- A loose ring light for a microscope bench: this part protects the back and edge of its circuit board and gives the user something to hold.
- Datum: centre of the ring, z towards the light.
- Board: 32 mm outside, 18.4 mm inside, 1.6 mm thick, with eight LEDs on its front. The front must stay uncovered.
- A lead of three twisted 1 mm wires leaves at the board's edge.
- The middle stays open, so that one can look through it.
- Load: only its own weight and handling. It hangs on its lead or leans on a steel block.
- Dry room; 30 a year.

Nothing here carries load, so the holder is simply a dish that fits the board. It is printed in PETG with the recess upwards, flat on the bed and without support.

The recess is 32.3 mm across, for a board dropped in with glue, and 1.6 mm deep, so the board's front ends flush and the LEDs shine freely. A 0.85 mm rim guards the edge and brings the outside to 34 mm. Below the board 2.4 mm of plastic covers the solder side, 4 mm in all. The 18 mm opening is slightly smaller than the board's, so the inner edge is backed as well.

A notch 6 mm wide cuts through the rim and runs under the board's edge. It leaves 1.2 mm of floor, and the three wires come out sideways without lifting the board.

CAD program (OpenSCAD, mm):

```openscad
// Ring holder.

$fn = 96;

PRINT_PLAY = 0.3;
RING_D = 34;
RING_BOARD_D = 32;
RING_BORE = 18;
RING_T = 4;
PCB_T = 1.6;

eps = 0.01;

difference() {
    cylinder(d = RING_D, h = RING_T);

    translate([0, 0, -eps])
        cylinder(d = RING_BORE, h = RING_T + 2 * eps);

    translate([0, 0, RING_T - PCB_T])
        cylinder(d = RING_BOARD_D + PRINT_PLAY, h = PCB_T + eps);

    // for the lead
    translate([-RING_D / 2 - 2, -3, 1.2])
        cube([4, 6, RING_T - 1.2 + eps]);
}
```
